An optical encoder on a motor's rear bracket needs a carrier for its two circuit boards. Heights are from the bracket's machined seat, centred on the shaft.
- Bracket: bore 13 mm; M2 threads at radius 16 mm, 18° and 198°. The carrier must shift 0.2 mm each way for alignment before it is locked.
- Shaft: 9 mm, turning through the middle.
- Code disc: 26 mm across, underside at 5.4 mm.
- Detector board: 1 mm thick, bonded to the carrier, holes of 1.6 mm at (−11.5, −10) and (5.6, −9.2); its sensor stands 0.9 mm high and runs 1.1 mm under the disc. Its 2 × 5 solder joints, at 1.27 mm pitch with the rows of five square to the radius, need 1 mm below it, centred at radius 15.6 mm, 308°.
- Main board: underside at 13.4 mm, 2.2 mm tapping screws at (±15.9, 0).
- Dust ring: bore 37.6 mm, outside 40 mm, lower edge at 1.6 mm, with an inward key 4 mm wide there at +y.
- Up to 80 °C. 30,000 a year.

The sensor's 1.1 mm gap has to survive heat, so I mould the base in PPS-GF40, which is stiff and creeps little at 80 °C. One moulding gives every height from one seat. The board's face is at 5.4 − 1.1 − 0.9 − 1 = 2.4 mm.

The pilot is 12.6 mm in the 13 mm bore and the screw holes are 2.4 mm, so the base can shift 0.2 mm each way. The screws lie outside the disc, where a driver still reaches them once the disc is on.

Two tapered pegs place the detector board. Two posts rise to 13.4 mm for the main board; they are 4.6 mm thick at the top, which keeps them just outside the disc. A rebate round the rim lets the dust ring lap the base by 0.8 mm, and a notch takes its key. A 1 mm pocket clears the solder joints, and the 10 mm bore clears the shaft.

CAD program (CadQuery, mm):

```python
"""Encoder base. Carries the detector board on two pegs and the main board on two posts; its pilot finds the bracket's bore.
Once the disc is on, a fixture with its own lamp shifts it until the detector's signals are at their best, within 0.02, and its screws are driven."""

import math
import cadquery as cq

LEAD_IN = 0.4
ENCODER_PILOT = 13
ENCODER_SCREW_R = 16
ENCODER_SCREW_ANGLE = 18
TAIL_D = 9
ENCODER_R, BASE_T, RING_WALL = 20, 2.4, 1.2
POST_R, POST_D, POST_HOLE = 15.9, 4.6, 1.9
SENSOR_BOARD_T = 1
BASE_TRIM = 0.2
PEG_AT, PEG_D = ((-11.5, -10), (5.6, -9.2)), 1.4
RING_PLAY = 0.2
HEADER_R = 15.6
HEADER_ANGLE = 308
MAIN_BOARD_H = 13.4


def polar(r, angle):
    return r * math.cos(math.radians(angle)), r * math.sin(math.radians(angle))


def level(z):
    return cq.Workplane("XY", origin=(0, 0, z))


def cones(points, z, bottom_r, top_r, height):
    """Upright cones standing at height z."""
    return level(z).pushPoints(points).eachpoint(cq.Solid.makeCone(bottom_r, top_r, height), True)


BASE_SCREWS = [polar(ENCODER_SCREW_R, ENCODER_SCREW_ANGLE + turn) for turn in (0, 180)]  # as seen from the rear
POSTS = [(POST_R, 0), (-POST_R, 0)]
REBATE_H, BASE_SPIGOT_H, BASE_BORE = 1, 2, TAIL_D + 1
KEYWAY_AT, KEYWAY_W = (0, ENCODER_R - RING_WALL), 4  # a notch in the base clocks the dust ring

seat, pilot = ENCODER_R - RING_WALL - RING_PLAY, ENCODER_PILOT / 2 - BASE_TRIM
base = (
    cq.Workplane("XZ")
    .polyline([(BASE_BORE / 2, -BASE_SPIGOT_H), (pilot - LEAD_IN, -BASE_SPIGOT_H), (pilot, LEAD_IN - BASE_SPIGOT_H), (pilot, 0), (ENCODER_R, 0),
               (ENCODER_R - 0.05, BASE_T - REBATE_H), (seat, BASE_T - REBATE_H), (seat - 0.1, BASE_T), (BASE_BORE / 2 + 0.1, BASE_T)])
    .close()
    .revolve(360, (0, 0, 0), (0, 1, 0))
    .union(cones(POSTS, BASE_T, POST_D / 2 + 0.15, POST_D / 2, MAIN_BOARD_H - BASE_T))
    .cut(cones(POSTS, MAIN_BOARD_H - 7, POST_HOLE / 2 - 0.07, POST_HOLE / 2, 7))
    .union(cones(PEG_AT, BASE_T, PEG_D / 2, PEG_D / 2 - 0.05, SENSOR_BOARD_T + 0.3))
    .cut(level(-BASE_SPIGOT_H).pushPoints(BASE_SCREWS).circle(1 + BASE_TRIM).extrude(BASE_SPIGOT_H + BASE_T + 1))  # for M2
)

# room for the header's solder joints
header_room = (
    level(BASE_T - REBATE_H)
    .center(HEADER_R, 0)
    .rect(3, 7)
    .extrude(REBATE_H)
    .edges("|Z")
    .fillet(0.5)
    .rotate((0, 0, 0), (0, 0, 1), HEADER_ANGLE)
)
keyway = level(BASE_T - REBATE_H).center(*KEYWAY_AT).rect(KEYWAY_W + 2 * RING_PLAY, 2.6).extrude(REBATE_H)

result = base.cut(header_room).cut(keyway)
```
